First gear of a 75:1 wheel drive, fixed on the shaft of a small brushed motor. Take the end of the motor's front boss as zero. The 2 mm shaft ends at 3.35 mm, and its last 3 mm are knurled to 2.02 mm.

The pinion has 11 teeth, module 0.4 and a 25 degree pressure angle, and drives a 20-tooth wheel, shift −0.3, at 6.2 mm centres. That wheel lies from 0.75 to 1.75 mm. A second wheel, from 2.25 to 3.25 mm, comes within 2.52 mm of the shaft's axis, and a third, starting at 3.75 mm, within 1.92 mm. Touch neither.

Expect 11,300 rpm, 7 mN m in normal work and about 22 mN m stalled. The motor is pushed into the finished gear train blind, so the teeth must find their way in. 6,000 a year.

At 7 mN m the teeth carry only 7 / 2.2 = 3.2 N, and about 10 N stalled, so free-cutting brass is strong enough. It turns and hobs quickly, and gives a little over the knurl when pressed on.

A shift of +0.3 matches the driven wheel and gives a tip diameter of 5.34 mm. Teeth of that size would hit the second wheel, so they stop after 1.5 mm, 0.4 mm short of it. The pinion goes on as a plain 3.5 mm hub, which passes that wheel with about 0.8 mm to spare. The hub doubles the grip to 2.5 mm, the length of the knurl less the bore's 0.3 mm lead-in and the 0.2 mm chamfer on the shaft's end, and ends with the shaft, 0.4 mm before the third wheel.

The teeth are chamfered at the hub end, the end that enters the gear train first. The 2 mm bore is reamed and has a lead-in at the motor's end.

The part in FreeCAD (millimetres):

```python
"""Motor pinion. Its hub lengthens the grip on the motor's shaft.

z = 0 is the pinion's motor end, 0.35 mm beyond the end of the motor's boss; the hub points to +z.
"""

import math

import FreeCAD as App
import Part
from FreeCAD import Vector

EDGE = 0.3
THRUST_D = 3.5
MODULE, PRESSURE_ANGLE, SHIFT, BACKLASH, TOPPING = 0.4, 25, 0.3, 0.02, 0.05
PINION_TEETH = 11
PINION_FACE, PINION_L = 1.5, 3
MOTOR_SHAFT_D = 2


def polar(r, degrees):
    return Vector(r * math.cos(math.radians(degrees)), r * math.sin(math.radians(degrees)), 0)


def tip_radius(teeth, shift):
    """The pinions' tips are cut back, and keep a land of 0.4 module."""
    return MODULE * (teeth / 2 + 1 + shift) - TOPPING * (teeth == PINION_TEETH)


def gear_outline(teeth, shift):
    """Involute teeth with fully rounded roots, one of them on +x."""
    alpha = math.radians(PRESSURE_ANGLE)
    pitch = MODULE * teeth / 2
    base, tip, root = pitch * math.cos(alpha), tip_radius(teeth, shift), pitch - MODULE * (1.25 - shift)
    thick = MODULE * (math.pi / 2 + 2 * shift * math.tan(alpha)) - BACKLASH

    def half(r):
        roll = math.acos(min(base / r, 1))
        return math.degrees(thick / (2 * pitch) + math.tan(alpha) - alpha - math.tan(roll) + roll)

    def spline(points):
        curve = Part.BSplineCurve()
        curve.interpolate(points)
        return curve.toShape()

    radii = [base + (tip - base) * (k / 6) ** 2 for k in range(7)]
    edges = []
    for k in range(teeth):
        a, step = 360 * k / teeth, 360 / teeth
        edges += [
            spline([polar(r, a - half(r)) for r in radii]),
            Part.Arc(polar(tip, a - half(tip)), polar(tip, a), polar(tip, a + half(tip))).toShape(),
            spline([polar(r, a + half(r)) for r in reversed(radii)]),
            Part.Arc(polar(base, a + half(base)), polar(root, a + step / 2), polar(base, a + step - half(base))).toShape(),
        ]
    return Part.Face(Part.Wire(edges))


def tooth_lead(z, size):
    """The ring that chamfers a pinion's teeth where they slide into mesh."""
    tip = tip_radius(PINION_TEETH, SHIFT)
    bottom = Vector(0, 0, z - 2 * size)
    ring = Part.makeCylinder(tip + size, 3 * size, bottom)
    return ring.cut(Part.makeCone(tip + size, tip - 2 * size, 3 * size, bottom))


def pressed_bore(d, length, lead):
    """A bore with its lead-in on z = 0."""
    return Part.makeCylinder(d / 2, length).fuse(Part.makeCone(d / 2 + lead, d / 2, lead))


outline, lead = gear_outline(PINION_TEETH, SHIFT), tooth_lead(PINION_FACE, EDGE)
pinion = outline.extrude(Vector(0, 0, PINION_FACE))
pinion = pinion.cut(lead)
pinion = pinion.fuse(Part.makeCylinder(THRUST_D / 2, PINION_L)).removeSplitter()
pinion = pinion.cut(pressed_bore(MOTOR_SHAFT_D, PINION_L, EDGE))

result = pinion.removeSplitter()
Part.show(result)
```
